The tail fin of a surveillance drone is pulled off by hand for transport, and 150 are needed a year. Measured from where the front rod meets the fuselage's top seam, x forward and z up, the fuselage takes two 8 mm rods at x 0 and -100, a latch pin of 8 mm at x -148, and two plugs of 8 x 8 x 16 mm for servo lead and air hoses at x -24 and -82, all along one direction that leans back 17.5°. The fin's foot makes up the top of the fuselage's tail: it carries on the skin, and its seam runs from x 37, z 49 by x 25, z 2, x -158, z -14 and x -168, z -52 to x -200, z -54, with the corner at x 25 rounded to a radius of 14 mm. The fin carries a rudder hinged from x -143, z 35 to x -196, z 205 that swings 25° each way, its 23 x 27 x 12 mm servo, and an air-speed probe's holder on the leading edge at z 173; side load is about 16 N at z 110, and it works in drizzle.

A part that crews pull off and knock about should be light and cheap to replace, so I mould it in bead foam and let the rods carry the bending. The side load gives 16 N x 110 mm = 1.8 N·m, which two rods let 85 mm into the foam spread over a long bearing.

All bores and plug seats run along the 17.5° lean. One slide in the mould therefore forms them, together with some hollows that save foam, while the mould itself parts on the fin's middle plane.

Above the foot the section is up to 19 mm thick, enough to sink the 12 mm servo from the port side. Narrow grooves in the port skin take the lead and the hoses. At the hinge the foam is cut back at a bevel, so that the rudder is free to swing, and a shallow land takes its hinge film. A notch in the leading edge seats the probe's holder.

The model, in CadQuery:

```python
"""Fin. The origin is the aircraft's, with x forward, y to port and z up; the brief's datum lies at x -420, z 135.8."""

import math
import cadquery as cq

GLUE = 0.1  # bond line
THIN_PLATE = 1
CLARK_X = (0, 1.25, 2.5, 5, 10, 15, 20, 30, 40, 50, 60, 70, 80, 90, 100)  # Clark Y, in per cent of the chord
CLARK_TOP = (3.5, 5.45, 6.5, 7.9, 9.6, 10.68, 11.36, 11.7, 11.4, 10.52, 9.15, 7.35, 5.22, 2.8, 0)
CLARK_UNDER = (3.5, 1.93, 1.47, 0.93, 0.42, 0.15, 0.03, 0, 0, 0, 0, 0, 0, 0, 0)
TRAILING_EDGE = 3.6
PIN_D = 8
PIN_LENGTH = 40
PIN_OUT = 18
PIN_FLAT, FLAT_DEPTH = 8, 1.5  # where the flat begins, behind the joint: it clocks the pin, and its shoulder sets the depth
PLUG = (8, 8, 16)
FRAME_WALL = 1.2
BODY_ROWS = [(-615, 9, 51, 147, 4, 4), (-520, 22, 35, 161, 3.6, 3.8), (-420, 37, 15, 171, 3.2, 3.6), (-330, 56, 2, 173, 3, 3.6), (-200, 77, -8, 170, 3, 3.6), (-60, 91, -15, 166, 3, 3.6), (80, 94, -25, 160, 3, 3.6),
             (200, 93, -41, 148, 3, 3.6), (300, 90, -48, 121, 3, 3.6), (400, 75, -50, 78, 2.6, 3), (460, 54, -47, 44, 2.3, 2.5), (490, 38, -40, 20, 2.2, 2.2)]
WAIST = 0.45  # height of the widest line
FIN_ROWS = [(140, -372, -611, 17), (172, -390, -614, 19), (245, -449, -626, 18.5), (305, -503, -644, 15), (345, -545, -659, 12), (380, -588, -671, 9), (395, -622, -672, 6), (401, -643, -667, 4)]
FIN_SEAM, FIN_SEAM_R = [(-383, 185), (-395, 138), (-578, 122), (-588, 84), (-620, 82)], 14
RAKE = 17.5
FIN_RODS = (-420, -520)
FIN_ROD_D = 8
FIN_ROD_UP = 85
FIN_DUCTS, FIN_DUCT_D, FIN_PIN_X = {"lead": (-444, 53), "hose": (-502, 42)}, 8, -568  # x on the seam and height
FIN_HOLLOWS = [(-473, 32, 28, 22), (-473, 32, 9, 60), (-544, 24, 20, 16)]  # x on the seam, length, width, height
FIN_ENTRY, FIN_GROOVES = 20, {"lead": (2.4, 2.4), "hose": (2.8, 5.4)}  # slit from the duct to the groove; width and depth of the grooves
FIN_WIRES = {"lead": [(-503, 206), (-499, 199), (-491, 198), (-479, 203), (-467, 200), (-460, 186)], "hose": [(-536, 317), (-547, 322), (-556, 319), (-560, 308), (-547, 250), (-535, 205), (-524, 182), (-515, 170)]}  # x, z
PITOT_NOTCH = [(-485, 297), (-543, 303), (-540, 338), (-485, 338)]
HINGE_LINE = ((-563, 171), (-616, 341))
HORN_ALONG = 46
SKIN_SLOPE = 5
HINGE_GAP, HINGE_SUNK, END_GAP, BEVEL, FLEXURE_W, FLEXURE_T = 2, 1.1, 2, 14, 16, 0.1  # the film bends over the gap, to a strain of 1.1% at 25 degrees
SERVO, SERVO_SHAFT_X, SERVO_ARM, SERVO_ARM_Y = (23, 27, 12), 5.5, 16, 17.5
STRAP = (38, 14)
HORN_BACK = 6
HORN_H = 17
PUSHROD = 68


def row_at(rows, s):
    """The row at s, on curves that pass through the given rows and never overshoot them."""
    steps = [b[0] - a[0] for a, b in zip(rows, rows[1:])]
    rates = [[(v - u) / h for u, v in zip(a, b)] for a, b, h in zip(rows, rows[1:], steps)]
    slopes = [rates[0], *([2 * p * q / (p + q) if p * q > 0 else 0 for p, q in zip(a, b)] for a, b in zip(rates, rates[1:])), rates[-1]]
    k = max(0, min(sum(r[0] <= s for r in rows) - 1, len(steps) - 1))
    t, h = (s - rows[k][0]) / steps[k], steps[k]
    return [(1 + 2 * t) * (1 - t) ** 2 * a + t * (1 - t) ** 2 * h * p + t * t * (3 - 2 * t) * b + t * t * (t - 1) * h * q for a, b, p, q in zip(rows[k], rows[k + 1], slopes[k], slopes[k + 1])]


def even(rows, count):
    return [row_at(rows, rows[0][0] + i * (rows[-1][0] - rows[0][0]) / (count - 1)) for i in range(count)]


def clark(share):
    """Upper and lower ordinate at that share of the chord, as shares of the thickness."""
    _, top, under = row_at([(math.sqrt(u / 100), t, b) for u, t, b in zip(CLARK_X, CLARK_TOP, CLARK_UNDER)], math.sqrt(share))
    return top / max(CLARK_TOP), under / max(CLARK_TOP)


def fin_half(row, x):
    """Half the thickness of a fin section at x."""
    _, nose, tail, thick = row
    u = min(max((x - nose) / (tail - nose), 0), 1)
    top, under = clark(u)
    return (thick * (top - under) + TRAILING_EDGE * u ** 3) / 2


def body_side(x, z):
    """Half the width of the fuselage at x and z."""
    _, half, bottom, top, n_top, n_bottom = row_at(BODY_ROWS, x)
    mid = bottom + WAIST * (top - bottom)
    high, n = (top - mid, n_top) if z > mid else (bottom - mid, n_bottom)
    return half * max(1 - ((z - mid) / high) ** n, 0) ** (1 / n)


def fin_side(x, z):
    return max(fin_half(row_at(FIN_ROWS, z), x), body_side(x, z))


def shift(x, y, z):
    return cq.Location(cq.Vector(x, y, z))


def spot(at, *point):
    return cq.Vector(*(at * shift(*point)).toTuple()[0])


def hinge_ends():
    return [cq.Vector(x, HINGE_SUNK - fin_side(x, z), z) for x, z in HINGE_LINE]


def hinge_at():
    """In the fin's frame: y along the hinge, z toward the skin that carries the flexure."""
    start, end = hinge_ends()
    along = (end - start).normalized()
    ahead = along.cross(cq.Vector(0, -1, 0)).normalized()
    return cq.Location(cq.Plane(start, ahead, ahead.cross(along)))


def hinge_length():
    start, end = hinge_ends()
    return (end - start).Length


def flexure_at():
    return hinge_at() * shift(0, hinge_length() / 2, 0) * cq.Location((0, 0, 0), (0, 1, 0), -SKIN_SLOPE)


def servo_skin(x, y):
    """Height, in the hinge's frame, of the skin on the servo's side."""
    p = spot(hinge_at(), x, y, 0)
    return p.y - fin_side(p.x, p.z)


def servo_at():
    """Place of the servo, on its outer face."""
    y = HORN_ALONG
    horn_at = shift(-HORN_BACK, y, servo_skin(-HORN_BACK, y)) * cq.Location((0, 0, 0), (0, 1, 0), SKIN_SLOPE)
    horn = spot(horn_at, HORN_BACK, 0, -HORN_H)
    face = servo_skin(PUSHROD - SERVO_SHAFT_X, y - SERVO_ARM_Y) + THIN_PLATE
    z = face + SERVO[2] / 2 - SERVO_ARM
    x = horn.x + math.sqrt(PUSHROD ** 2 - (z - horn.z) ** 2)
    return hinge_at() * shift(x - SERVO_SHAFT_X, y - SERVO_ARM_Y, face)


def raked(x):
    """A frame on the fin's seam, whose z axis is the way the fin comes off."""
    (x0, a), (x1, b) = FIN_SEAM[1:3]
    return shift(x, 0, a + (b - a) * (x - x0) / (x1 - x0)) * cq.Location((0, 0, 0), (0, 1, 0), -RAKE)


def fin_wire(name):
    points = FIN_WIRES[name]
    run = [sum(math.dist(a, b) for a, b in zip(points[:k], points[1:k + 1])) for k in range(len(points))]
    return [cq.Vector(x, fin_side(x, z), z) for _, x, z in even([(s, *p) for s, p in zip(run, points)], int(run[-1] / 4))]


def fin_section(row):
    """A closed section, from the nose to the blunt trailing edge on both sides."""
    xs = [row[1] + (row[2] - row[1]) * u / 100 for u in CLARK_X]
    upper, lower = ([cq.Vector(x, side * fin_half(row, x), row[0]) for x in xs] for side in (1, -1))
    roots = [math.sqrt(u) for u in CLARK_X]
    skin = cq.Edge.makeSpline(upper[:0:-1] + lower, parameters=[-r for r in roots[:0:-1]] + roots)
    return cq.Wire.assembleEdges([skin, cq.Edge.makeLine(lower[-1], upper[-1])])


def body_section(x, half, bottom, top, n_top, n_bottom):
    mid, turns, edges = bottom + WAIST * (top - bottom), [k * math.pi / 12 for k in range(13)], []
    for high, power in ((top - mid, n_top), (bottom - mid, n_bottom)):
        reach = [(abs(math.cos(t)) ** power + abs(math.sin(t)) ** power) ** (-1 / power) for t in turns]
        points = [cq.Vector(x, half * r * math.cos(t), mid + high * r * math.sin(t)) for t, r in zip(turns, reach)]
        edges.append(cq.Edge.makeSpline(points, tangents=[cq.Vector(0, 0, high), cq.Vector(0, 0, -high)], parameters=turns, scale=False))
    return cq.Wire.assembleEdges(edges)


def body_skin():
    return cq.Workplane(obj=cq.Solid.makeLoft([body_section(*r) for r in even(BODY_ROWS, 24)]))


def fin_skin():
    return cq.Workplane(obj=cq.Solid.makeLoft([fin_section(r) for r in even(FIN_ROWS, 20)]))


def on(at):
    return cq.Workplane(cq.Plane(at))


def side_prism(points, y0, y1):
    """An outline in x and z, drawn out across the aircraft."""
    return cq.Workplane("XZ", origin=(0, y0, 0)).polyline(points).close().extrude(y0 - y1)


def pocket(at, length, width, radius, z0, z1):
    outline = cq.Sketch().rect(length, width).vertices().fillet(radius)
    return on(at * shift(0, 0, z0)).placeSketch(outline).extrude(z1 - z0)


def bore(at, d, height):
    return on(at * shift(0, 0, -5)).circle(d / 2).extrude(height + 5)


def fin_groove(name):
    path, (width, depth) = fin_wire(name), FIN_GROOVES[name]
    sections, inward = [], cq.Vector(0, -1, 0)
    for before, p, after in zip([path[0], *path], path, [*path[1:], path[-1]]):
        across = (after - before).cross(inward).normalized() * (width / 2)
        sections.append(cq.Wire.makePolygon([p + across * s + inward * d for s, d in ((1, depth), (-1, depth), (-1, -5), (1, -5))], close=True))
    return cq.Workplane(obj=cq.Solid.makeLoft(sections))


def plug_seat(at, lead):
    """The room of a plug, for the servo lead or the hoses, that reaches along y from its mating face at that place; it opens by lead ahead of that face."""
    width, depth, high = PLUG
    return on(at * shift(0, -lead, 0)).box(width + 2 * GLUE, depth + lead, high + 2 * GLUE, centered=(True, False, True))


def pin_seat(at, play):
    """The bore for a latch pin's glued end, with the key that its flat lies on."""
    d, length = PIN_D + play, PIN_LENGTH - PIN_OUT + 2
    key = on(at * shift(0, FLAT_DEPTH - d, PIN_FLAT)).box(2 * d, d, length, centered=(True, True, False))
    return bore(at, d, length).cut(key)


def servo_bay():
    """Room for the servo in its frame, for the frame's ears under the strap, and for the arm. It ends at the frame's floor."""
    at, depth = servo_at(), SERVO[2] + FRAME_WALL
    return [pocket(at, SERVO[0] + 2 * FRAME_WALL + 4 * GLUE, SERVO[1] + 2 * FRAME_WALL + 4 * GLUE, 1, -6, depth), pocket(at, STRAP[0] + 2 * GLUE, STRAP[1] + 2 * GLUE, 3, -6, depth),
            pocket(at * shift(SERVO_SHAFT_X, SERVO_ARM_Y, 0), 26, 10, 2, -6, depth - 2)]


def surface_region():
    """What lies behind the hinge: the room that the fin leaves for the rudder."""
    edge, end, lean = HINGE_GAP / 2, END_GAP / 2, math.tan(math.radians(BEVEL))
    outline = [(edge, 12), (edge, -1), (edge + 29 * lean, -30), (-90, -30), (-90, 12)]
    (_, low), (_, high) = HINGE_LINE
    room = cq.Workplane(origin=(-700, -40, low - 1.25 * end)).box(200, 80, high - low + 2.5 * end, centered=False)
    prism = side_prism(outline, -40, hinge_length() + 40).val().moved(hinge_at())
    return cq.Workplane(obj=prism).intersect(room)


def flexure_length():
    return round(hinge_length()) - 12


def flexure_land():
    return pocket(flexure_at(), FLEXURE_W + 2 * GLUE, flexure_length() + 2 * GLUE, 2, -FLEXURE_T / 2, 8)


def fin_region():
    (x, z) = FIN_SEAM[1]
    return (
        cq.Workplane("XZ")
        .polyline([*FIN_SEAM, (-700, FIN_SEAM[-1][1]), (-700, 420), (FIN_SEAM[0][0], 420)])
        .close()
        .extrude(60, both=True)
        .edges(cq.selectors.NearestToPointSelector((x, 0, z)))
        .fillet(FIN_SEAM_R)
    )


def fin_joint(name):
    """A place for the plug of the servo lead or of the hoses: y points up into the fin, and z along the seam."""
    return raked(FIN_DUCTS[name][0]) * cq.Location(cq.Plane((0, 0, 0), (0, 1, 0), (1, 0, 0)))


def fin_bores():
    """For the rods, the pin, the servo lead and the hoses with their plugs"""
    bores = [(x, FIN_ROD_D + GLUE, FIN_ROD_UP) for x in FIN_RODS] + [(x, FIN_DUCT_D, height) for x, height in FIN_DUCTS.values()]
    hollows = [pocket(raked(x), length, width, 3, -15, height) for x, length, width, height in FIN_HOLLOWS]
    plugs = [plug_seat(fin_joint(name), lead=5) for name in FIN_DUCTS]
    return [bore(raked(x), d, height) for x, d, height in bores] + [*hollows, *plugs, pin_seat(raked(FIN_PIN_X), GLUE)]


def fin_recesses():
    """What is sunk into the fin from its sides."""
    entries = [pocket(raked(x) * shift(0, 0, height + 4 - FIN_ENTRY / 2) * cq.Location((0, 0, 0), (1, 0, 0), -90), 3.6, FIN_ENTRY, 1.6, 0, 30) for x, height in FIN_DUCTS.values()]
    return [*[fin_groove(name) for name in FIN_WIRES], surface_region(), *servo_bay(), *entries]


def make_fin():
    fin = fin_skin().union(body_skin()).intersect(fin_region())
    for tool in [side_prism(PITOT_NOTCH, -20, 20), flexure_land(), *fin_recesses(), *fin_bores()]:
        fin = fin.cut(tool)
    return fin


result = make_fin()
```
